We need a coupling that joins a plastic pipe to a printed elbow in the nozzle of a vacuum drone. There are two in each machine, so twenty a year.

- The elbow ends in a spigot 33.2 mm across and 30 mm long, behind which its body steps up to 38 mm.
- The pipe is 32 mm outside. Its end butts against the spigot's face, and both have a 30 mm bore, which must stay smooth.
- The joint is permanent and is made by hand with adhesive.
- Where pipe and spigot meet, the coupling alone carries the bending, up to 7 N m in a hard landing, and a pull of 31 N.
- It must hold the two in line, outdoors and in sunlight.

Pipe and spigot touch but do not hold each other, so the coupling has to bridge them from outside. That also leaves the air path untouched.

It is a sleeve 78 mm long with two bores: 33.6 mm over the spigot and 32.4 mm over the pipe. Each leaves 0.2 mm all round for epoxy. About 48 mm of pipe lies inside, a long hold that keeps the nozzle straight.

The outside bulges to about 41 mm near the butt joint and falls to 38 mm at the elbow and 36 mm at the pipe. Material is thus thickest where the sleeve works alone: 7 N m over 3,700 mm³ is only 1.9 MPa. The 38 mm end is flush with the elbow's body.

Printed in ASA, it stands upright on the pipe end. The small taper between the bores and the shallow bulge need no support. Both bores have a 0.4 mm chamfer at the mouth.

The part in FreeCAD (millimetres):

```python
"""Cuff. A coupling over the elbow's land and the tube, which butt inside it and leave the bore smooth."""

import FreeCAD as App
import Part
from FreeCAD import Vector

SHELL = 1.6
PIPE, PIPE_WALL, PIPE_PLAY = 32, 1, 0.2
PIPE_BORE = PIPE - 2 * PIPE_WALL
DUCT_WALL_D = PIPE_BORE + 2 * SHELL  # the printed ducts keep the tube's bore
ELBOW_LAND = 30
CUFF_D, CUFF_L, CUFF_ENDS = 41, 78, (38, 36)  # bulged; its ends at the elbow and on the tube

land, tube = DUCT_WALL_D / 2 + PIPE_PLAY, PIPE / 2 + PIPE_PLAY
points = [
    Vector(CUFF_ENDS[0] / 2, 0, 0),
    Vector(land + 0.4, 0, 0),
    Vector(land, 0, 0.4),
    Vector(land, 0, ELBOW_LAND + 0.5),
    Vector(tube, 0, ELBOW_LAND + 1.5),
    Vector(tube, 0, CUFF_L - 0.4),
    Vector(tube + 0.4, 0, CUFF_L),
    Vector(CUFF_ENDS[1] / 2, 0, CUFF_L),
]
bulge = Part.Arc(points[-1], Vector(CUFF_D / 2, 0, ELBOW_LAND), points[0]).toShape()
profile = Part.Face(Part.Wire(Part.makePolygon(points).Edges + [bulge]))
cuff = profile.revolve(Vector(0, 0, 0), Vector(0, 0, 1), 360)

result = cuff
Part.show(result)
```
